Someone in wet gloves opens this lid at every refill of a 45 L pesticide tank, many times a day.

It screws onto a neck with an outside thread of 176 mm, pitch 3. Heights are from the neck's top face. The neck's shoulder is 20 mm below. On the face lies a foam ring, 175 outside, 156 inside and 5 thick, which should be squeezed to about 3.2. A sieve hangs in the neck, and its rim stands 1.5 above the face. A breather valve snaps into a 12 mm hole in a 3 mm wall, at the middle; its barbed foot reaches 7 mm below the wall's top.

The lid must hold back splashes in flight and stand pesticide and sun. 2,000 a year.

PP resists the chemicals and moulds cheaply, so the cap is one injection moulding with 3 mm of crown. Plain PP turns brittle in the sun and would crack, so I take a UV-stabilised grade. An inside thread would need a core that unscrews in the mould. For 2,000 a year I mould a plain skirt with some stock and cut the thread on a lathe.

The skirt is 19 mm deep. With the foam at 3.2 mm it ends 15.8 below the neck's face, 4.2 clear of the shoulder, so the foam stops the cap and not the shoulder. Outside the thread 2.5 to 2.8 mm of wall remains, and a foot flange 194 mm across stiffens the open edge.

The foam ring has to suit the thread. The skirt's thread crests stand in to 176 - 1.0825 x 3 = 172.8 mm, so at 175 outside they drag over 1.1 mm of the ring's edge at every refill and can tear it. I ask the ring's designer to cut it to 168 outside, which clears the crests even when it lies 2 mm off centre. That leaves a ring 6 mm wide to seal, and the cap fits it without a change.

The flat of the crown presses on the foam and clears the sieve's rim by 1.7 mm. The middle rises by 7 mm, which lifts the breather and its foot away from the sieve. For gloves there are 24 ribs round the skirt and 24 more on the crown, in eight groups of three, so fingers find gaps to push in.

The part in CadQuery (millimetres):

```python
"""Tank cap, of UV-stabilised PP. z = 0 is the flat underside of the crown, 3.2 above the neck's top face when the cap is shut."""

import cadquery as cq

DRAFT = 1.0
NECK_D = 176
CAP_SKIRT = 19

cap = (
    cq.Workplane("XZ")
    .polyline([
        (NECK_D / 2, -CAP_SKIRT), (97, -CAP_SKIRT), (96.8, 3 - CAP_SKIRT), (90.8, 3 - CAP_SKIRT),
        (90.5, 3), (52, 3), (44, 10), (6, 10), (6.1, 7), (43, 7), (51, 0), (NECK_D / 2, 0),
    ])
    .close()
    .revolve(360, (0, 0, 0), (0, 1, 0))
    .edges("%CIRCLE")
    .filter(lambda e: abs(e.radius() - 90.5) < 0.01)
    .fillet(3)
)

for turn in (-7, 0, 7):  # grips
    skirt_grips = (
        cq.Workplane("XY", origin=(0, 0, 2 - CAP_SKIRT))
        .polarArray(93, turn, 360, 8)
        .rect(7, 3)
        .extrude(CAP_SKIRT, taper=DRAFT)
    )
    crown_grips = (
        cq.Workplane("XY", origin=(0, 0, 1.5))
        .polarArray(77.75, turn, 360, 8)
        .rect(23.5, 2.2)
        .extrude(6.5, taper=DRAFT)
    )
    cap = cap.union(skirt_grips).union(crown_grips)

result = cap
```
